A piston rod moves three gripper fingers through this part. It pulls three links at once, 120° apart.

Datum is the rod's end face, on the rod's axis. The rod's neck is 8.97 mm across and tapped M5; a screw with an 8.5 mm head holds the part down, and 10 mm of its 20 mm length should be in the rod. The link pins lie 4 mm above the datum and 9 mm from the axis. They are shoulder screws, 4 e9 × 10, with a nut that seats on the shoulder. Each link is 5 mm thick with an eye of 4.5 mm radius, and swings from 15 to 61° above level.

At worst one link alone takes the rod's pull of 435 N at 14.5° above level, which puts 1737 N in it. Keep inside a 17 mm radius and no more than 10 mm below the pins. Indoor air with coolant mist, low mass, 100 a year.

Each link needs a pin held on both sides, so the hub is a star of three forked arms. It is milled from 6061-T6, with the pin holes drilled and reamed in a jig, then anodised, which leaves them at 4 H7.

The arms are 9.9 mm thick, so the pin's 10 mm shoulder keeps 0.1 mm of play when its nut is tight. A 5.2 mm slot takes the link and leaves two cheeks of 2.35 mm. The pin bears on them with 1737 / (4 × 4.7) = 92 MPa, a third of the alloy's yield strength.

The hub is 12 mm high, centred on the pins. Its underside has a 9 mm seat, 2 deep, for the rod's neck, which leaves 10 mm for the screw to pass through and 10 mm in the rod. The arms end in half rounds about the pins and reach 15 mm.

The slots start 3.5 mm from the axis, to clear the links' eyes. That leaves 0.9 mm to the screw hole, the thinnest place in the part and the price of pins so close to the axis.

The model, in CadQuery:

```python
"""Hub. z = 0 is the height of the link pins, 4 mm above the rod's end face."""

import cadquery as cq

FINGERS = 3
HUB_PIN_R = 9
PIVOT_D = 4
PIN_L = 10
FORK_GAP = 5.2
END_PLAY = 0.1
BREAK = 0.3
FORK_LEAD = (0.4, 1)
HUB_H, HUB_CORNER_R = 12, 3.2
HUB_SLOT_FROM, HUB_SLOT_CORNER_R = 3.5, 1.6
HUB_HOLE_D, HUB_SEAT_DEPTH = 5.2, 2
NECK_D = 9
FORK_T = PIN_L - END_PLAY
HUB_REACH = HUB_PIN_R + HUB_H / 2


def fork_lead(mouth, way):
    """The flare at a fork's mouth, across the slot; the fork opens along X, this way."""
    flare, length = FORK_LEAD
    half = [(mouth - way * length, -way * FORK_GAP / 2), (mouth + way * length, -way * (FORK_GAP / 2 + 2 * flare))]
    return half + [(x, -y) for x, y in reversed(half)]


def all_round(part):
    """The part repeated for every finger."""
    ring = part
    for k in range(1, FINGERS):
        ring = ring.union(part.rotate((0, 0, 0), (0, 0, 1), k * 360 / FINGERS))
    return ring


# Each arm ends in a half round about its pivot
arm = (
    cq.Workplane("XZ", origin=(0, FORK_T / 2, 0))
    .moveTo(0, -HUB_H / 2)
    .lineTo(HUB_PIN_R, -HUB_H / 2)
    .threePointArc((HUB_REACH, 0), (HUB_PIN_R, HUB_H / 2))
    .lineTo(0, HUB_H / 2)
    .close()
    .moveTo(HUB_PIN_R, 0)
    .circle(PIVOT_D / 2)
    .extrude(FORK_T)
    .edges(cq.selectors.RadiusNthSelector(0))
    .chamfer(BREAK)
)
hub = all_round(arm).edges("|Z").fillet(HUB_CORNER_R)

slot = (
    cq.Workplane("XY")
    .box(HUB_REACH, FORK_GAP, 2 * HUB_H, centered=(False, True, True))
    .translate((HUB_SLOT_FROM, 0, 0))
    .edges("|Z and <X")
    .fillet(HUB_SLOT_CORNER_R)
)
lead = cq.Workplane("XY").polyline(fork_lead(HUB_REACH, 1)).close().extrude(HUB_H, both=True)
hub = hub.cut(all_round(slot.union(lead)))

# Seat for the rod's neck, and the hole for its screw
hub = hub.faces("<Z").workplane(origin=(0, 0, 0)).cboreHole(HUB_HOLE_D, NECK_D, HUB_SEAT_DEPTH)

result = hub
```
